A micro servo has to sit inside a fin only 20 mm thick and still come out for repair. Design the cover that closes the opening on the inner side of the right fin and carries the servo. Measure forward from the rudder's hinge, and along the hinge from the servo's mounting plane. The opening runs from 23.4 to 58 mm forward and from 24.2 mm on the servo's body side to 25.4 mm on its arm side; its ledge lies 6.4 mm from the fin's mid-plane. The ledge has pilot holes for 2.2 mm screws at 40.7 mm forward, 20.7 mm from the plane on the body side and 21.9 mm on the arm side. The servo is 22.8 x 12.2 mm, with its output 46 mm forward and ear holes at 26.8 and 54.6 mm. Its arm is 17 mm long, swings ±20° through the cover and pulls with up to 10.6 N. Two covers a year.

The servo must lie on its side: 12.2 mm fits within 20 mm of fin, its height doesn't. The cover therefore carries it by the ears, on two posts that rise from the inner face. Screws of 2.2 mm cut their own threads in 1.7 mm holes, 8 mm deep, which is ample for 10.6 N.

The outer face follows the fin, so the cover is about 3.7 mm thick in the middle. Printed PA12 gives that curve and the posts in one piece. All round it is 0.3 mm smaller than the opening.

A slot 19 mm long and 4 mm wide lets the arm through over its whole swing. The two closing screws sit in 4.6 mm counterbores, which leave 1.4 mm of nylon under their heads. Once they are out and the pushrod is undone, servo and cover come away together.

CAD program (CadQuery, mm):

```python
"""Rudder hatch right, where it sits in the aircraft: x forward, y to the left, z up, from the ground between the landing gear's feet.
It is drawn on the left fin and mirrored at the end. hinge_frame holds the brief's datum: x = 0 on the hinge, z = 0 in the servo's mounting plane, with the arm at +z."""

import math
import cadquery as cq


def between(a, b, share):
    return a + (b - a) * share


CLEAR = 2.6
PILOT = 1.7  # for thread-forming screws in nylon
PLAY = 0.3  # between printed pieces
EDGE = 1.4
STAB_Z = 482
FIN_Y, FIN_CANT, FIN_RISE = 362, math.radians(3.5), 0.05
FIN = [(0, -714, -884, 21, 0), (189, -794, -935, 18, FIN_RISE)]  # height, leading and trailing edge, thickness, rise
RUDDER_HINGE = [(20, -828), (186, -876)]  # height and x at both ends
SERVO_AT = 50

# the micro servo
LENGTH, WIDTH, EARS, PITCH = 22.8, 12.2, 32.3, 27.8
DOWN, AXIS = 15.9, 6.1
PLATE = (13.2, 15)
ARM, LINK = 17, 46
ARM_BOSS = 1

UP = cq.Vector(0, math.sin(FIN_CANT), math.cos(FIN_CANT))
OUT = cq.Vector(0, math.cos(FIN_CANT), -math.sin(FIN_CANT))
CHORD_STEPS = [1 - math.cos(math.radians(90 * k / 12)) for k in range(13)]


def block(x0, x1, y0, y1, z0, z1):
    return cq.Workplane("XY").box(x1 - x0, y1 - y0, z1 - z0, centered=False).translate((x0, y0, z0))


def fin_point(x, h, t=0):
    return cq.Vector(x, FIN_Y, STAB_Z) + UP * h + OUT * t


def half_thickness(s, thick):
    """A symmetric four-digit aerofoil with a blunt trailing edge."""
    return 5 * thick * (0.2969 * math.sqrt(s) - 0.126 * s - 0.3516 * s ** 2 + 0.2843 * s ** 3 - 0.1036 * s ** 4) + s * EDGE / 2


def aerofoil(h, le, te, thick, rise):
    sides = []
    for way in (1, -1):
        points = []
        for s in CHORD_STEPS:
            x = between(le, te, s)
            points.append(fin_point(x, h + (x - te) * rise, way * half_thickness(s, thick)))
        sides.append(cq.Edge.makeSpline(points, parameters=list(range(len(points)))))
    upper, lower = sides
    return cq.Wire.assembleEdges([upper, cq.Edge.makeLine(upper.endPoint(), lower.endPoint()), lower])


def hinge_point(h):
    (h0, x0), (h1, x1) = RUDDER_HINGE
    return fin_point(between(x0, x1, (h - h0) / (h1 - h0)), h)


# On the hinge at the servo: x forward, z along the hinge, y toward the side of the servo's hatch.
along = (hinge_point(RUDDER_HINGE[0][0]) - hinge_point(RUDDER_HINGE[1][0])).normalized()
hinge_frame = cq.Plane(
    origin=hinge_point(SERVO_AT),
    xDir=cq.Vector(1, 0, 0) - along * along.x,
    normal=along,
).location

# The servo's room, in the frame of its hinge
middle = LINK + AXIS - LENGTH / 2
front, rear = LINK + AXIS, LINK + AXIS - LENGTH
x0, x1 = middle - EARS / 2 - 1.2, middle + EARS / 2 + 1.2
z0, z1 = -DOWN - 1.3, PLATE[1] + 3.4
inner = WIDTH / 2 + PLAY
seat = WIDTH / 2 + 1.7
lap = 7
screws = [(middle, z0 - 3.5), (middle, z1 + 3.5)]

# The hatch's skin, cut from the fin
fin = cq.Solid.makeLoft([aerofoil(*row) for row in FIN], True)
hatch = cq.Workplane(obj=fin.moved(hinge_frame.inverse)).intersect(
    block(x0 + PLAY, x1 - PLAY, inner, 40, z0 - lap + PLAY, z1 + lap - PLAY)
)

# posts for the servo's ears
for a, b in ((x0 + PLAY, rear - 0.2), (front + 0.2, x1 - PLAY)):
    hatch = hatch.union(block(a, b, 1 - WIDTH / 2, inner + 0.5, -8, 0))
ear_holes = (
    cq.Workplane("XY")
    .pushPoints([(middle - PITCH / 2, 0), (middle + PITCH / 2, 0)])
    .circle(PILOT / 2)
    .extrude(-8)
)

# room for the arm
arm_slot = block(LINK - ARM * 0.56, min(LINK + ARM * 0.56, x1 - 2), 0, 40, PLATE[0] - 0.7, PLATE[1] + 0.5 + ARM_BOSS)

# the hatch's screws
screw_holes = cq.Workplane("XZ", origin=(0, inner, 0)).pushPoints(screws).circle(CLEAR / 2).extrude(-20)
screw_heads = cq.Workplane("XZ", origin=(0, seat, 0)).pushPoints(screws).circle(4.6 / 2).extrude(-20)

hatch = hatch.cut(ear_holes).cut(arm_slot).cut(screw_holes).cut(screw_heads)

result = cq.Workplane(obj=hatch.val().moved(hinge_frame)).mirror("XZ")
```
